The sleeve guides the piston of a counterbalance cartridge and separates its three oil ports. All z values run outward from the cartridge's shoulder.

- Outside: nose in a 17.5 mm bore, whose floor is at z -36.5; upper part in a 15.5 mm housing bore that begins at z -19.2.
- Load oil, 210 bar, at the nose; valve-side oil outside from z -26.5 to -19.5; pilot oil from a housing relief at z -0.8 to 1.
- Piston: 8.48 mm, stepping to 11.48 mm at z -4, with a flange that rests at z 4.5. It moves 2.3 mm outward. Its flow holes are at z -22.8; a vent neck spans z -19.5 to -12 and must always reach valve-side oil.
- One bought sliding seal, 11 mm outside before fitting and 1.3 mm wide, keeps load oil from the piston fit.
- A 0.9 mm wire at z -17.2 ties sleeve to housing and needs a hook point; 1 kN inward.
- A million strokes; 4,000 a year.

The piston runs metal to metal over a million strokes, so the bores must be hard and true to each other. I turn free-cutting steel, case-harden it, grind both bores in one holding and lap them to the piston. They finish at 8.5 and 11.5 mm.

Four 4.5 mm holes join a 15.4 mm waist outside to an 11 mm recess inside. The recess runs to z -15.5, so the piston's neck still overlaps it by 1.7 mm at full stroke. The hook's 2.5 mm hole opens into the same recess and therefore joins no two ports.

Pilot oil enters through two 1.2 mm holes. O-ring grooves either side of them, and one on the nose, keep the ports apart outside.

The thinnest wall around the bore is under the nose groove: 14.7 mm outside, 12.7 inside, so 1 mm. With no support from outside, 210 bar gives 21 × 12.7 / 2 = 133 N/mm² there.

The model, in build123d:

```python
"""Sleeve."""

from math import radians, tan
from build123d import *

POINT = 140
NOSE_D = 17.5
NOSE_Z = -34.9
NOSE_GROOVE = (14.7, -33.4, -29.8)
SLEEVE_GROOVES = [(13.9, -11.5, -10.1), (13.9, 2.3, 3.7)]
PISTON_GROOVE = (10.7, -27.3, -25.9)
SEAL_PLAY = 0.08
GUIDE_PLAY = 0.05
HEX_D = 25
SKIRT_Z = -19.2
FEED_D = 1.2
SLEEVE_D = 15.5
WIRE_Z = -17.2
WIRE_ARC = 320
WIRE_ROOM = 1
HOOK_HOLE_D = 2.5
HOOK_AT = WIRE_ARC + 7
WIRE_GROOVE_OUT, WIRE_GROOVE_IN = [(SLEEVE_D + s * WIRE_ROOM, WIRE_Z - WIRE_ROOM / 2, WIRE_Z + WIRE_ROOM / 2) for s in (1, -1)]
PISTON_D = 8.5
STEP_D = 11.5
SLEEVE_TOP, STEP_Z, INLET_D, INLET_Z = 4.5, -5, 12.7, -28.2
WAIST, RECESS = (15.4, -28, -20.5), (11, -25.1, -15.5)
PILOT_RELIEF, PILOT_RECESS, SLEEVE_FEED_Z = (14.7, -5.4, 1.2), (12, -4.9, -3.4), -4.2
PORT_2_Z = -22.8
SLEEVE_PORT_D = 4.5


def cone(d, angle=POINT):
    """Height of a cone of that diameter and included angle."""
    return d / 2 / tan(radians(angle / 2))


SLEEVE = [(NOSE_D - 0.8, NOSE_Z), (NOSE_D - SEAL_PLAY, NOSE_Z + 0.6), (NOSE_D - SEAL_PLAY, SKIRT_Z), (SLEEVE_D - GUIDE_PLAY, SKIRT_Z),
          (SLEEVE_D - GUIDE_PLAY, SLEEVE_TOP - 0.2), (SLEEVE_D - 0.4, SLEEVE_TOP)]
SLEEVE_INLET = [(INLET_D + 0.4, NOSE_Z), (INLET_D, NOSE_Z + 0.2), (INLET_D, INLET_Z - 0.5), (INLET_D - 1, INLET_Z), (PISTON_D, INLET_Z)]
SLEEVE_BORE = [(PISTON_D, STEP_Z), (STEP_D, STEP_Z), (STEP_D, SLEEVE_TOP - 0.7), (STEP_D + 0.6, SLEEVE_TOP)]


def section(outline):
    """Half section between a turned outline and the axis."""
    with BuildSketch(Plane.XZ) as half:
        Polygon((0, outline[0][1]), *[(d / 2, z) for d, z in outline], (0, outline[-1][1]), align=None)
    return half.sketch


def band(d, z0, z1, to_d=HEX_D):
    """Half section of a groove or ring between two diameters."""
    with BuildSketch(Plane.XZ) as half:
        with Locations(((d + to_d) / 4, (z0 + z1) / 2)):
            Rectangle(abs(to_d - d) / 2, z1 - z0)
    return half.sketch


def drill(d, deep, lead=0, point=POINT):
    """What a drill takes along -z, from lead above the origin."""
    with BuildPart() as hole:
        revolve(section([(0.01, -deep - cone(d, point)), (d, -deep), (d, lead)]), Axis.Z)
    return hole.part


def radial(z, count):
    """Places for cross holes that run from the axis outward."""
    return [Rot(0, 0, k * 360 / count) * Pos(0, 0, z) * Rot(0, -90, 0) for k in range(count)]


HOOK_HOLE = [Rot(0, 0, HOOK_AT) * place for place in radial(WIRE_Z, 1)]

with BuildPart() as sleeve:
    revolve(section(SLEEVE), Axis.Z)
    for groove in NOSE_GROOVE, WAIST, WIRE_GROOVE_IN, PILOT_RELIEF, *SLEEVE_GROOVES:
        revolve(band(*groove), Axis.Z, mode=Mode.SUBTRACT)
    revolve(section(SLEEVE_INLET + SLEEVE_BORE), Axis.Z, mode=Mode.SUBTRACT)
    for groove in PISTON_GROOVE, RECESS, PILOT_RECESS:
        revolve(band(*groove, 0), Axis.Z, mode=Mode.SUBTRACT)
    for d, places in (SLEEVE_PORT_D, radial(PORT_2_Z, 4)), (FEED_D, radial(SLEEVE_FEED_Z, 2)), (HOOK_HOLE_D, HOOK_HOLE):
        with Locations(*places):
            add(drill(d, NOSE_D), mode=Mode.SUBTRACT)

result = sleeve.part
```
